Four ribs stiffen the corner between a robot column and its foot, which makes 1,200 a year. The column is a steel tube, 180 mm in outside diameter with a 5 mm wall, standing upright on a steel plate 380 mm square and 20 mm thick; a weld bead runs round the tube's foot. The ribs stand on the plate's two centre lines, so each has 100 mm from the tube to the plate's edge. Floor anchors sit 100 mm to either side of each centre line and need room for a socket wrench. The column is tipped with up to 2,000 N m in any direction.

If two opposite ribs took the whole 2,000 N m, with their push centred 141 mm from the column's axis, each would carry 2,000 / 0.282 = 7.1 kN. Over a foot 82 mm long and 12 mm thick that is about 7 MPa, so strength is no issue.

The rib is 92 mm long, which leaves 8 mm of plate for a weld round its end, and 230 mm high, which spreads the load along the thin tube wall. Its sloping edge ends in a 24 mm upright at the toe and a 14 mm flat at the top; sharp points there would burn away in welding. The inner corner is cut off by 10 mm to clear the bead round the tube.

It is laser-cut from 12 mm S235, which welds to both neighbours. Being flat and 12 mm thick, it leaves the anchors free for the wrench.

CAD program (FreeCAD, mm):

```python
"""Gusset."""

import FreeCAD as App
import Part
from FreeCAD import Vector

GUSSET_T = 12
GUSSET_H = 230
GUSSET_L = 92
GUSSET_TOP = 14
GUSSET_TOE = 24
GUSSET_NOTCH = 10


def make_gusset(length, height, toe, tip, notch):
    points = [
        Vector(notch, 0, 0),
        Vector(length, 0, 0),
        Vector(length, toe, 0),
        Vector(tip, height, 0),
        Vector(0, height, 0),
        Vector(0, notch, 0),
    ]
    profile = Part.Face(Part.makePolygon(points + points[:1]))
    return profile.extrude(Vector(0, 0, GUSSET_T))


result = make_gusset(GUSSET_L, GUSSET_H, GUSSET_TOE, GUSSET_TOP, GUSSET_NOTCH)
Part.show(result)
```
